- Job: close the underside of a miniature servo and press its circuit board upward.
- Datum: middle of the servo's floor, z up, sizes in mm. Nothing may stand below z = 0.
- The case above ends at z = 1.7, 35.35 x 14.75 outside. Its opening is 33.0 x 12.5, with corner posts that begin 14.4 from the middle.
- Board: 26.6 x 12.1, underside at z = 1.3, with a 6.2 wide tongue to x = -14.75. A foam pad beneath it, 16 x 8 x 0.7, should be squeezed to 0.5.
- A rubber lead grommet in the end wall, at x = -17.1, must be pressed up to z = 1.7.
- Four 1.6 screws at (±16.1, ±5.85), heads 2.8 across and 0.5 high, clamp the whole case from below.
- Constant vibration. 20,000 a year, fitted by hand.

The board hangs lower than the seam, so the cover becomes a shallow tray. Its floor is 0.8 mm thick, which leaves the 0.5 mm that the squeezed pad needs. The tray runs on under the board's tongue at one end, and I repeat that at the other, so the cover fits either way round and cannot be assembled wrongly.

It is moulded in PA6-GF30, stiff enough at this thickness to hold the pad and grommet under load.

Four lips, 0.7 mm high, stand between the case's walls and its corner posts with 0.06 mm of play. They locate the cover before any screw is in. Their outer edges are chamfered to lead in.

Both ends step back on the underside by 0.85 mm, with a 3.0 mm round relief at each screw. The 0.5 mm heads therefore stay 0.35 mm above the floor, and 0.85 mm of plastic remains beneath each head to take the clamping.

CAD program (build123d, mm):

```python
"""Bottom cover. Alike at both ends, so that it fits either way round."""

from math import radians, tan
from build123d import *

CASE_L, CASE_W, CASE_R = 35.6, 15, 0.9
SEAM_Z = 16.1  # upper seam
BASE_Z = 1.7
DRAFT = 0.5
LEAD_IN = 0.3
SCREW_X = 16.1
SCREW_Y = 5.85
SCREW_HOLE = 1.7
SCREWS = [(i * SCREW_X, j * SCREW_Y) for i in (-1, 1) for j in (-1, 1)]
RELIEF_X, RELIEF_Z, RELIEF_R = (15.2, 15.6), 0.85, 1.5  # the bottom cover steps back at both ends, and round the screw heads
ROOM_W = 12.5
POST_R = 1.7
LIP_L, LIP_H, LIP_T, LIP_PLAY = 2.4, 0.7, 0.85, 0.06
TRAY_Z, TRAY_R, TRAY_END_X, TRAY_END_W = 0.8, 0.4, 14.9, 6.6
ON_FLOOR = (Align.CENTER, Align.CENTER, Align.MIN)


def drafted(height):
    return height * tan(radians(DRAFT))


shrunk, lip_x = drafted(SEAM_Z - BASE_Z), SCREW_X - POST_R - LIP_PLAY
with BuildPart() as cover:
    with BuildSketch():
        RectangleRounded(CASE_L - 2 * shrunk, CASE_W - 2 * shrunk, CASE_R - shrunk)
    extrude(amount=BASE_Z)
    # the board lies in a tray, which runs on under the lead's solder joints
    with BuildSketch(Plane.XY.offset(TRAY_Z)) as tray:
        RectangleRounded(2 * (lip_x - LIP_T), ROOM_W, 2 * TRAY_R)
        RectangleRounded(2 * TRAY_END_X, TRAY_END_W, 2 * TRAY_R)
        fillet([v for v in tray.vertices() if abs(abs(v.Y) - TRAY_END_W / 2) < 0.01 and abs(v.X) < lip_x - LIP_T + 0.01], TRAY_R)
    extrude(amount=BASE_Z - TRAY_Z, mode=Mode.SUBTRACT)
    fillet([e for e in cover.edges() if abs(e.center().Z - TRAY_Z) < 0.01 and e.bounding_box().size.Z < 0.01], TRAY_R)
    # four lips locate it between the case's walls and posts
    with BuildSketch(Plane.XY.offset(BASE_Z)):
        with GridLocations(2 * lip_x - LIP_T, ROOM_W - 2 * LIP_PLAY - LIP_L, 2, 2):
            Rectangle(LIP_T, LIP_L)
    extrude(amount=LIP_H)
    chamfer([e for e in cover.edges().group_by(Axis.Z)[-1]
             if abs(e.center().X) > lip_x - 0.01 or abs(e.center().Y) > (ROOM_W - LIP_L / 2) / 2], LEAD_IN)
    # reliefs at the ends and round the screw heads
    with BuildSketch(Plane.XZ):
        Polygon((RELIEF_X[0], 0), (CASE_L, 0), (CASE_L, RELIEF_Z), (RELIEF_X[1], RELIEF_Z), align=None)
        mirror(about=Plane.YZ)
    extrude(amount=CASE_W, both=True, mode=Mode.SUBTRACT)
    with Locations(*SCREWS):
        Cylinder(RELIEF_R, RELIEF_Z, align=ON_FLOOR, mode=Mode.SUBTRACT)
        Cylinder(SCREW_HOLE / 2, BASE_Z, align=ON_FLOOR, mode=Mode.SUBTRACT)

result = cover.part
```
